Design the roller of the small swivelling wheel that carries the front of a 3.9 kg cleaning robot over hard floors, carpet and sills at 0.3 m/s, among dust, hair and some damp. It turns together with a steel pin, 2 mm across and knurled in its middle, which runs in a fork 10 mm above the floor; the fork's cheeks stand 17 mm apart at their foot, 4 mm above the floor, and close in upward by 0.6 degrees a side, and its wall lies 12 mm behind the pin at mid-width and 10 mm at the cheeks. Normal load is about 4 N, a sill may bring half the robot's weight, 20 N, and 20,000 rollers are needed a year.

The axle's height fixes the radius at 10 mm. Acetal suits the rest: it wears slowly, takes up no water to speak of and rubs lightly against the fork's cheeks. At this volume it is injection moulded.

The roller is 16.2 mm long, which leaves 0.34 mm at each cheek at the pin's height, and 0.25 mm at the top of the rim, where the cheeks are closer. Its surface is a barrel, 10 mm in radius at the middle and 8.8 mm at the ends. It therefore touches a hard floor near its middle and scrubs less when the fork swivels. The crown is also where the mould parts, so both halves draw freely.

A solid roller would sink as it cools. Deep rings cored from both ends leave a hub of 6 mm, a 2 mm web and a rim of 1.4 to 2.8 mm. The bore is 1.96 mm, so it grips the pin with 0.04 mm of interference.

CAD program (CadQuery, mm):

```python
"""Caster roller."""

import cadquery as cq

CASTER_R = 10

half = 8.1

# A section in (radius, z), revolved about Z.
result = (
    cq.Workplane("XZ")
    .moveTo(0.98, -half)
    .lineTo(2.9, -half)
    .lineTo(3, -1)
    .lineTo(7.2, -1)
    .lineTo(7.4, -half)
    .lineTo(CASTER_R - 1.2, -half)
    .threePointArc((CASTER_R, 0), (CASTER_R - 1.2, half))
    .lineTo(7.4, half)
    .lineTo(7.2, 1)
    .lineTo(3, 1)
    .lineTo(2.9, half)
    .lineTo(0.98, half)
    .close()
    .revolve(360, (0, 0, 0), (0, 1, 0))
)
```
